The shaft of a flat servo motor turns at up to 4,800 rpm with 6.6 N m, and a 20 mm bundle of hoses passes through it. Measured from its nose, it carries:

- a load on a 43 h6 seat, with four M3 screws and a 3 mm dowel on a 36 mm circle
- a 43 mm lip seal at 5 to 12 mm
- a 45 mm bearing, 7 mm wide, at 17.5 mm
- a 46 mm rotor yoke, 27 mm long, at 27 mm, with a 5 x 5 x 16 mm key
- a 40 mm bearing, 12 mm wide, at 57.7 mm, held both ways
- a 38 mm encoder hub from 77 mm, with two M3 set screws
- a 38 mm lip seal at 88 to 95 mm, just short of the shaft's end

Both seals go on from outside, back first. The nose takes 1,200 N sideways or 3,600 N inward. We need 2,000 a year.

Everything must slide on, so the diameters rise from both ends to a 49 mm collar: 43 and 45 mm from the nose, 38, 40 and 46 mm from the rear. The collar stops the front bearing on one side and the yoke on the other.

Bending is small: 1,200 N × 18.5 mm over a 43 mm tube with a 22 mm bore gives 3 MPa. The bore is set by the bundle, and leaves 5.5 mm of steel beside the M3 threads.

It is turned from 420 stainless, which hardens, because two seal lips run directly on it. After induction hardening, all five seats are ground in one holding, so that they share one axis. A shoulder and a circlip groove hold the rear bearing. Cones of 30 and 15 degrees lead the seals on, and two flats keep the set screws' burrs off the hub's seat.

CAD program (CadQuery, mm):

```python
"""Hollow shaft."""

import math
import cadquery as cq

LENGTH = 95.5
COVER_H = 30
NOSE_D = 43
SPIGOT_H = 5
EDGE = 0.3
Z_COVER = LENGTH - COVER_H
Z_DECK = Z_COVER + SPIGOT_H
Z_WEB = 14.5
FRONT_BEARING = (45, 58, 7, 3.6, 22)  # 6809-2Z, floats on the wave washer
REAR_BEARING = (40, 62, 12, 6.7, 14)  # 6908-2Z, located both ways
BEARING_FIT = 0.01  # k5 on the shaft; the housings are H7
WAVE_H = 3
Z_FRONT_BEARING = Z_WEB + WAVE_H
Z_RETAINER = Z_DECK - 0.8  # the rear bearing's upper face: the retainer and the circlip lie on it
Z_REAR_BEARING = Z_RETAINER - REAR_BEARING[2]
CLIP_GROOVE_D = 37.5
CLIP_GROOVE_W = 1.85
SHEET_T, SHEETS = 0.5, 50
STACK = SHEETS * SHEET_T
Z_STACK = 27
BORE_D, BORE_CHAMFER = 22, 0.8
TAIL_D, TAIL_PLAY = 38, 0.03  # the rear end: carries the encoder hub and runs in the rear seal
NOSE_LEAD, NOSE_LEAD_ANGLE, TAIL_LEAD, TAIL_LEAD_ANGLE = 1.7, 30, 1.1, 15  # cones for the seals, which both go on back first
Z_NOSE_END, RAMP = 14.5, 2  # a cone of that length leads the front bearing on to its seat
COLLAR_D = 49
YOKE_BORE, YOKE_FIT, RELIEF_D = 46, 0.05, 45.5
NOSE_CIRCLE, NOSE_HOLES, NOSE_THREAD, NOSE_DEPTH = 36, 4, 6, 8  # M3 threads for the load or a wave generator
NOSE_PIN_D, NOSE_PIN_DEPTH, NOSE_PIN_ANGLE = 3, 5.5, 45  # 3 H7, 5 deep
KEY_W = 5
KEY_L = 16
KEY_IN_SHAFT = 3
FLAT_DEPTH, FLAT_W = 0.5, 5  # under the set screws
STOP_L = 2
YOKE_L = STACK + STOP_L
Z_HUB = 77
SET_SCREW_AT = 6.2
SET_SCREW_ANGLES = (0, 90)
THREADS = {3: (0.5, 2.5, 3.4), 4: (0.7, 3.3, 4.5), 5: (0.8, 4.2, 5.5)}


def polar(radius, angle):
    return radius * math.cos(math.radians(angle)), radius * math.sin(math.radians(angle))


def lean(height, angle):
    """How far a drafted wall moves over a height."""
    return height * math.tan(math.radians(angle))


def turned(*corners):
    """A half section revolved about z. A corner is (diameter, z)."""
    return (
        cq.Workplane("XZ")
        .polyline([(d / 2, z) for d, z in corners])
        .close()
        .revolve(360, (0, 0, 0), (0, 1, 0))
    )


def blind_thread(m, thread, depth):
    """A tapped hole up from z = 0: the thread at its major diameter, the drill's hole and its point beyond."""
    drill = THREADS[m][1]
    return turned((0, 0), (m, 0), (m, thread), (drill, thread), (drill, depth), (0, depth + lean(drill / 2, 20)))


def shaft_steps():
    """The shaft's lands from the nose to the rear end: diameter, from, to."""
    z_collar = Z_FRONT_BEARING + FRONT_BEARING[2]
    return {
        "nose": (NOSE_D, 0, Z_NOSE_END),
        "front seat": (FRONT_BEARING[0] + BEARING_FIT, Z_NOSE_END + RAMP, z_collar),
        "collar": (COLLAR_D, z_collar, Z_STACK),
        "yoke seat": (YOKE_BORE + YOKE_FIT, Z_STACK, Z_STACK + YOKE_L),
        "relief": (RELIEF_D, Z_STACK + YOKE_L, Z_REAR_BEARING),
        "rear seat": (REAR_BEARING[0] + BEARING_FIT, Z_REAR_BEARING, Z_HUB),
        "tail": (TAIL_D - TAIL_PLAY, Z_HUB, LENGTH),
    }


nose, front, collar, yoke, relief, rear, tail = shaft_steps().values()
nose_hole = blind_thread(3, NOSE_THREAD, NOSE_DEPTH).val()

shaft = turned(
    (BORE_D, BORE_CHAMFER), (BORE_D + 2 * BORE_CHAMFER, 0),
    (nose[0] - 2 * lean(NOSE_LEAD, NOSE_LEAD_ANGLE), 0), (nose[0], NOSE_LEAD), (nose[0], nose[2]),
    (front[0], front[1]), (front[0], front[2]),
    (collar[0], collar[1]), (collar[0], collar[2]),
    (yoke[0], yoke[1]), (yoke[0], yoke[2]),
    (relief[0], relief[1] + 1), (relief[0], relief[2]),
    (rear[0], rear[1]), (rear[0], Z_RETAINER),
    (CLIP_GROOVE_D, Z_RETAINER), (CLIP_GROOVE_D, Z_RETAINER + CLIP_GROOVE_W),
    (rear[0], Z_RETAINER + CLIP_GROOVE_W), (rear[0], rear[2] - EDGE), (rear[0] - 2 * EDGE, rear[2]),
    (tail[0], tail[1]), (tail[0], LENGTH - TAIL_LEAD), (tail[0] - 2 * lean(TAIL_LEAD, TAIL_LEAD_ANGLE), LENGTH),
    (BORE_D + 2 * BORE_CHAMFER, LENGTH), (BORE_D, LENGTH - BORE_CHAMFER),
)

keyway = (
    cq.Workplane("YZ", origin=(YOKE_BORE / 2 - KEY_IN_SHAFT, 0, Z_STACK + STACK / 2))
    .slot2D(KEY_L, KEY_W, 90)
    .extrude(KEY_W)
)
shaft = shaft.cut(keyway)

for angle in SET_SCREW_ANGLES:
    flat = (
        cq.Workplane("XY")
        .box(2 * FLAT_DEPTH, TAIL_D, FLAT_W)
        .translate((TAIL_D / 2, 0, Z_HUB + SET_SCREW_AT))
        .rotate((0, 0, 0), (0, 0, 1), angle)
    )
    shaft = shaft.cut(flat)

nose_threads = (
    cq.Workplane("XY")
    .polarArray(NOSE_CIRCLE / 2, 0, 360, NOSE_HOLES)
    .eachpoint(lambda loc: nose_hole.moved(loc))
)
nose_pin = (
    cq.Workplane("XY")
    .pushPoints([polar(NOSE_CIRCLE / 2, NOSE_PIN_ANGLE)])
    .circle(NOSE_PIN_D / 2)
    .extrude(NOSE_PIN_DEPTH)
)

result = shaft.cut(nose_threads).cut(nose_pin)
```
